Two 6901 ball bearings (12 × 24 × 6 mm) sit in one 24 mm bore of a drone motor, and this ring keeps their outer rings 5.75 mm apart. Inside it runs a second spacer, 15 mm outside and 12.1 mm inside with 0.5 mm chamfers, which turns with the 12 mm shaft at up to 4100 rpm. Before the shaft goes in, that inner spacer lies loose, and our ring has to keep it central enough for the shaft to find it. The bearings' inner rings are 15.8 mm across and must stay free, as must the shields. Up to 85 N of propeller pull can pass through the ring along its axis. 800 a year.

The ring does two jobs that ask for different bores: it presses on the outer rings only, yet must reach in almost to the inner spacer. So I turn it with a web in the middle and a recess at each end.

The web's bore is 15.5 mm, which leaves the 15 mm spacer 0.25 mm of play to each side. The ring's own play in the 24 mm bore adds 0.05 mm, so the spacer lies within 0.3 mm of the axis. The spacer's 0.5 mm chamfer takes up that error when the shaft enters, and afterwards the two don't touch.

Each recess is 21 mm across and 1 mm deep, and keeps the web off inner rings and shields. What is left is a 1.45 mm wide rim, 23.9 mm outside for an easy fit in the bore. At 85 N it sees under 1 MPa, so 6061 is ample. Turned from tube, little metal has to be removed.

The part in CadQuery (millimetres):

```python
"""Outer spacer. Its web holds the inner spacer on the axis until the shaft comes."""

import cadquery as cq

BEARING_D = 24
OUTER_SPACER_BORE = 21
SPACER_WEB_BORE = 15.5
SPACER_RECESS = 1
SPACER_LENGTH = 5.75


def ring(outside, bore, length):
    return cq.Workplane("XY").circle(outside / 2).circle(bore / 2).extrude(length)


spacer = (
    ring(BEARING_D - 0.1, SPACER_WEB_BORE, SPACER_LENGTH)
    .faces(">Z").workplane(origin=(0, 0, 0))
    .hole(OUTER_SPACER_BORE, SPACER_RECESS)
    .faces("<Z").workplane(origin=(0, 0, 0))
    .hole(OUTER_SPACER_BORE, SPACER_RECESS)
)

result = spacer
```
